- Purpose: bolts the end of a 16 x 1.5 mm aluminium tube under a flat ear, on a drone's frame and landing gear.
- Datum: the axis of the M5 screw that comes through a 5.5 mm hole in the ear, square to its face.
- The tube's axis must lie in the ear's face. The tube ends 14 mm from the datum.
- The screw stands 6 mm or a little more out of the ear.
- Beyond the screw, away from the tube, a blend of 4.5 mm radius on the ear starts at 5.4 mm; the piece must seat flat.
- The ear lies up to 30° askew to the tube, in the plane of its face; the 5.4 mm count along the ear. Toward the tube the ear reaches up to 7.7 mm from the datum.
- An M4 screw crosses the tube 34 mm from the datum, parallel to the M5, and needs a thread inside.
- Loads: 120 N along the M5 screw, 90 N along the tube.
- Outdoors, with crop spray. 6,000 a year.

Since the tube's axis lies in the ear's face, half a round bar is the natural eye. I turn the piece from 6061 bar and mill one side down to its centre line, over the part that lies under the ear.

The eye has the tube's 16 mm diameter. Its ball-shaped nose, R 8, stops 5 mm past the screw. On an ear 30° askew it comes 8 - 3 x cos 30° = 5.4 mm toward the blend, just to its start. The screw's play in the ear's hole can take it 0.25 mm further, where the blend has risen only 0.25² / (2 x 4.5) = 0.007 mm, so the piece still seats flat. At the M5 hole about 7 mm of metal is left, enough for the screw's 6 mm of thread.

A spigot, 12.7 mm in diameter and 28 long, is bonded into the tube's 13 mm bore. The M4 thread goes through it, so that screw secures the bond as well.

Where the flat ends, 9 mm from the screw, only a half-round section is left. There 120 N x 9 mm on 98 mm³ gives 11 MPa, so the size follows from the threads, not from strength.

CAD program (build123d, mm):

```python
"""Tube end. The eye at each end of a brace or rail: a round nose, cut to half its thickness.

z runs along the tube from the M5 screw's axis; the ear lies toward +y, on the face y = 0."""

from build123d import *

BORE_BOND = 0.3
BRACE_D, BRACE_WALL, END_FLAT, END_HEAD, END_PIN, END_L = 16, 1.5, 9, 14, 34, 42
END_NOSE = 5  # from the screw to the eye's tip; on an ear 30° askew, the nose just reaches the start of the blend


def rod(start, way, d, length):
    return Solid.make_cylinder(d / 2, length, Plane(origin=start, z_dir=way))


END_SPIGOT = (BRACE_D - 2 * BRACE_WALL - BORE_BOND) / 2
END_OUTSIDE = [(END_SPIGOT - 0.5, END_L), (END_SPIGOT, END_L - 0.5), (END_SPIGOT, END_HEAD), (BRACE_D / 2, END_HEAD), (BRACE_D / 2, BRACE_D / 2 - END_NOSE)]

with BuildPart() as end:
    with BuildSketch(Plane.XZ):
        with BuildLine():
            Polyline((0, -END_NOSE), (0, END_L), *END_OUTSIDE)
            RadiusArc(END_OUTSIDE[-1], (0, -END_NOSE), BRACE_D / 2)
        make_face()
    revolve(axis=Axis.Z)
    with Locations((0, 0, END_FLAT)):
        Box(20, 10, 20, align=(Align.CENTER, Align.MIN, Align.MAX), mode=Mode.SUBTRACT)
    add([rod((0, -10, z), (0, 1, 0), d, 20) for z, d in ((0, 5), (END_PIN, 4))], mode=Mode.SUBTRACT)

result = end.part
```
